This is the fixed body of a joint drive for a lifting suit, one design for all eight joints. Heights are from its mounting face, plus toward the motor.

Below: a plate 12 mm thick with a 70 mm bore and six M5 screws on 88 mm. In the bore turns an output, 54 mm across, 64 above −2. A limb arm's lug, 14° wide, reaches up to −6 between 55 and 69.4 mm diameter. It needs 125° of travel at some joints and 170° at others, and can hit with 120 N m.

Above: a bearing's outer ring, 76 mm, from 2 to 10; a clamping cap, its 95.7 mm flange from 11 to 13; a ring gear, 95.92 mm, from 13 to 21.5; then the motor, whose skirt centres on 104 mm above height 20. Six M3 socket screws on 90 mm, from below, and a 4 mm dowel at 44.5 mm radius hold this stack. Sixteen a year.

Bearing and ring gear must share one axis, so their 76 and 96 mm seats are bored in one chucking; that makes it a turned part, in 7075-T6. Stops, bays and holes are then milled from the foot.

A 69.92 mm spigot, 5 mm deep, centres it in the plate. Beyond that, two lugs 17° wide and 7 mm long remain of the nose, inside the plate's bore. They are spaced unevenly: the arm's lug has 126° on one side and 172° on the other. One part therefore serves both ranges, according to how it is turned.

120 N m at a radius of 31 mm is 3.9 kN. It acts 4 mm from the lug's root, on a section 7.2 × 9.2 mm: about 150 MPa.

The weak place is just above. The lug stands on a floor 2.4 mm thick, and the output's 65 mm bore leaves a spigot wall of only 2.46 mm, 6.4 mm from the force. The floor spreads the load over some 15 mm of that wall: 25 N m on 2.46 × 14.8 mm is about 280 MPa. The wall can't grow between the output's 64 mm and the plate's 70, and 6061-T6 yields at 276, which would leave the stops no margin. Hence 7075-T6, which yields above 400 MPa: 1.4 times the load.

The rim ends at 21.3, 0.2 mm below the motor's face, so the M3 screws clamp the stack and not the housing. Their heads sink 5 mm into the foot, and five open bays lie between the screws.

CAD program (FreeCAD, mm):

```python
"""Gear housing, in 7075-T6: a blow on a stop puts 280 MPa in the spigot's wall."""

import math

import FreeCAD as App
import Part
from FreeCAD import Vector

M3_CLEAR = 3.4
EDGE = 0.4  # lead-in chamfer
SLIP = 0.03
LOCATE = 0.08
PIN_GRIP = 0.02
STEP_D = 104
FOOT_D = 98
SPIGOT_D = 70
SPIGOT_H = 5
MOUNT_R = 44
ROLLER_D = 76
ROLLER_Z = 2
OUTER_SHOULDER = 71
CAP_Z = 11
BASE_Z = 21.5
RING_D, GEAR_SCREW_R, GEAR_SCREW_ANGLE, GEAR_SCREW_Z = 96, 45, 15, 5
RING_DOWEL_D, RING_DOWEL_R, RING_DOWEL_ANGLE = 4, 44.5, 36
FOOT_H = 9
FOOT_WAIST = 82
STOP_BORE = 55
STOP_D = 69.4
STOP_ANGLE = 78.5
STOP_SPAN = 17
STOP_H = 7


def sin(angle):
    return math.sin(math.radians(angle))


def cos(angle):
    return math.cos(math.radians(angle))


def polar(radius, angle):
    return Vector(radius * cos(angle), radius * sin(angle), 0)


def bolt_circle(radius, count, start=0):
    return [polar(radius, start + 360 * k / count) for k in range(count)]


def corners(profile):
    """The corners of a turned section in the XZ plane, given as (diameter, z) or (diameter, z, chamfer)."""
    points, out = [Vector(p[0] / 2, 0, p[1]) for p in profile], []
    for k, (point, row) in enumerate(zip(points, profile)):
        ends = (points[k - 1], points[(k + 1) % len(points)])
        out += [point + (end - point).normalize() * row[2] for end in ends] if len(row) == 3 else [point]
    return out


def half_section(profile):
    """The face that is revolved for a turned piece."""
    points = corners(profile)
    return Part.Face(Part.makePolygon(points + points[:1]))


def sector(bore, outside, middle, span):
    """A piece of a ring, span degrees wide."""
    ends = (middle - span / 2, middle, middle + span / 2)
    outer, inner = [Part.Arc(*[polar(d / 2, angle) for angle in ends]).toShape() for d in (outside, bore)]
    first, last = [Part.makeLine(polar(bore / 2, angle), polar(outside / 2, angle)) for angle in (ends[0], ends[2])]
    return Part.Face(Part.Wire([outer, last, inner, first]))


MOUNT_HOLES = bolt_circle(MOUNT_R, 6)
GEAR_HOLES = bolt_circle(GEAR_SCREW_R, 6, GEAR_SCREW_ANGLE)
RING_DOWEL_HOLE = [polar(RING_DOWEL_R, RING_DOWEL_ANGLE)]
HOUSING_FLOOR, STOP_END = -2.6, -SPIGOT_H - STOP_H
GEAR_HOUSING = [
    (STOP_BORE, STOP_END), (STOP_D, STOP_END, EDGE), (STOP_D, -SPIGOT_H), (SPIGOT_D - LOCATE, EDGE - SPIGOT_H), (SPIGOT_D - LOCATE, 0),
    (FOOT_D, 0, EDGE), (FOOT_D, FOOT_H), (STEP_D - SLIP, FOOT_H, 1),
    (STEP_D - SLIP, BASE_Z - 0.2, EDGE), (RING_D, BASE_Z - 0.2, EDGE), (RING_D, CAP_Z - 0.2), (ROLLER_D, CAP_Z - 0.2, 0.3),
    (ROLLER_D, ROLLER_Z), (OUTER_SHOULDER, ROLLER_Z), (OUTER_SHOULDER, 1.4), (65, 1.4), (65, HOUSING_FLOOR), (STOP_BORE, HOUSING_FLOOR),
]


def stop_gaps():
    """What is milled out of the housing's nose to leave its two stop lugs."""
    gaps = []
    for middle, half in ((0, STOP_ANGLE), (180, 180 - STOP_ANGLE)):
        gap = sector(STOP_BORE - 12, STOP_D + 12, middle, 2 * half - STOP_SPAN)
        gaps.append(gap.translated(Vector(0, 0, STOP_END)).extrude(Vector(0, 0, STOP_H)))
    return gaps


def foot_recesses():
    """Open bays between the screws of the foot; the dowel takes the place of the sixth."""
    bays = []
    for k in range(1, 6):
        bay = sector(FOOT_WAIST, FOOT_D + 10, RING_DOWEL_ANGLE + 1.5 + 60 * k, 32).extrude(Vector(0, 0, FOOT_H))
        upright = [e for e in bay.Edges if e.BoundBox.ZLength > FOOT_H / 2]
        bays.append(bay.makeFillet(4.5, upright))
    return bays


part = half_section(GEAR_HOUSING).revolve(Vector(0, 0, 0), Vector(0, 0, 1), 360)
part = part.cut(stop_gaps())
part = part.cut(foot_recesses()).removeSplitter()

drills = []
for holes, d in ((MOUNT_HOLES, 5), (RING_DOWEL_HOLE, RING_DOWEL_D - PIN_GRIP), (GEAR_HOLES, M3_CLEAR)):
    drills += [Part.makeCylinder(d / 2, CAP_Z, p) for p in holes]
part = part.cut(drills)
part = part.cut([Part.makeCylinder(3, GEAR_SCREW_Z, p) for p in GEAR_HOLES])

result = part.removeSplitter()
Part.show(result)
```
